A cross wall is needed at the front of a kiosk robot's battery bay, to tie the two side walls together and carry a 1.2 kg safety laser on its front. With x from the middle and heights from the floor, the side walls' inner faces lie at x ±98 and take three M5 screws each, at heights 145, 205 and 265, 15 mm behind the cross wall's rear face; the laser has M5 threads at x ±36, heights 244 and 280, a sheet floor in front takes M4 screws at x ±65, height 159, two M6 rubber buffers behind sit at x ±32, height 176, and a 26 mm cable grommet at x 0, height 145. The 19 kg battery squeezes the buffers by 1.5 mm and adds 35 N in braking, the room is from 116 to 297 high, the wall shows through the laser's slot, and 60 are needed a year for indoor use.

The part has to set the distance between two walls and stay square to them, so it is a channel: one 3 mm sheet of 5052-H32, laser cut and bent at both ends to 196 mm outside. Its 29 mm flanges lie flat on the walls and leave about 8 mm of metal behind the screw holes.

The flanges' 6.4 mm holes are for pressed-in M5 nuts, so that the walls are screwed on from outside, where a driver can reach. The holes in the web are plain, since laser and buffers bring their own threads.

The web runs from 124 to 290 mm high, which leaves 8 mm over the floor plate and 7 mm under the shelf. The squeezed buffers, 35 N in braking and a 12 N laser ask little of 3 mm sheet. It is powder coated black, because it can be seen through the slot.

CAD program (FreeCAD, mm):

```python
"""Bulkhead."""

import FreeCAD as App
import Part
from FreeCAD import Vector

DECK_Z = 108
DECK = 8
DECK_TOP = DECK_Z + DECK
PLATE, SHEET = 3, 2
BAY = 98
BAY_FRONT = -192
BULKHEAD_SCREW_Z, BULKHEAD_Z = (145, 205, 265), (124, 290)
BATTERY_GRIP_Z = 57
GUIDE = (20, 3)
FRONT_BUFFER_X = 32
GROMMET_D = 26
BULKHEAD_GROMMET = (0, 145)
SCANNER_Z = 232
SLOT_FLOOR_Z = 172
CLEAR = {3: 3.4, 4: 4.5, 5: 5.5, 6: 6.6, 8: 9}
CLINCH_HOLE = {3: 4.2, 4: 5.4, 5: 6.4, 6: 8.7}
UP = Vector(0, 0, 1)
REAR = Vector(0, 1, 0)


def facing(point, way):
    """A place with its z along way. A screw's place is the face that its head bears on, z toward the head."""
    return App.Placement(Vector(*point), App.Rotation(UP, way))


def square(width, length=None):
    return [(i * width / 2, k * (length or width) / 2) for i in (-1, 1) for k in (-1, 1)]


def holes(shape, places, diameter, depth):
    drill = Part.makeCylinder(diameter / 2, depth, Vector(0, 0, -depth))
    return shape.cut([drill.transformed(at.toMatrix()) for at in places])


def bend_radius(thickness):
    return {SHEET: 2, PLATE: 4}[thickness]


def upright_edges(shape, y):
    return [e for e in shape.Edges if e.BoundBox.ZLength > 1 and abs(e.CenterOfMass.y - y) < 0.01]


WALL_X = BAY + PLATE
BULKHEAD_SCREWS = [facing((side * WALL_X, BAY_FRONT + 15, z), Vector(side, 0, 0)) for side in (1, -1) for z in BULKHEAD_SCREW_Z]
SCANNER_SCREWS = [facing((x, BAY_FRONT, SCANNER_Z + 30 + z), REAR) for x, z in square(72, 36)]
FLOOR_SCREWS = [facing((side * 65, BAY_FRONT, SLOT_FLOOR_Z - 13), REAR) for side in (1, -1)]
BULKHEAD_BUFFERS = [facing((side * FRONT_BUFFER_X, BAY_FRONT, DECK_TOP + GUIDE[1] + BATTERY_GRIP_Z), REAR) for side in (1, -1)]
BULKHEAD_GROMMETS = [facing((BULKHEAD_GROMMET[0], BAY_FRONT, BULKHEAD_GROMMET[1]), REAR)]

height = BULKHEAD_Z[1] - BULKHEAD_Z[0]
bulkhead = Part.makeBox(2 * BAY, 26 + PLATE, height, Vector(-BAY, BAY_FRONT - PLATE, BULKHEAD_Z[0]))
bulkhead = bulkhead.cut(Part.makeBox(2 * (BAY - PLATE), 26 + 10, height + 20, Vector(-BAY + PLATE, BAY_FRONT, BULKHEAD_Z[0] - 10)))
bulkhead = bulkhead.makeFillet(bend_radius(PLATE) + PLATE, upright_edges(bulkhead, BAY_FRONT - PLATE))
bulkhead = bulkhead.makeFillet(bend_radius(PLATE), upright_edges(bulkhead, BAY_FRONT))
bulkhead = holes(bulkhead, BULKHEAD_SCREWS, CLINCH_HOLE[5], 2 * PLATE)
bulkhead = holes(bulkhead, SCANNER_SCREWS, CLEAR[5], PLATE)
bulkhead = holes(bulkhead, FLOOR_SCREWS, CLEAR[4], PLATE)
bulkhead = holes(bulkhead, BULKHEAD_BUFFERS, CLEAR[6], PLATE)
bulkhead = holes(bulkhead, BULKHEAD_GROMMETS, GROMMET_D, PLATE)

result = bulkhead
Part.show(result)
```
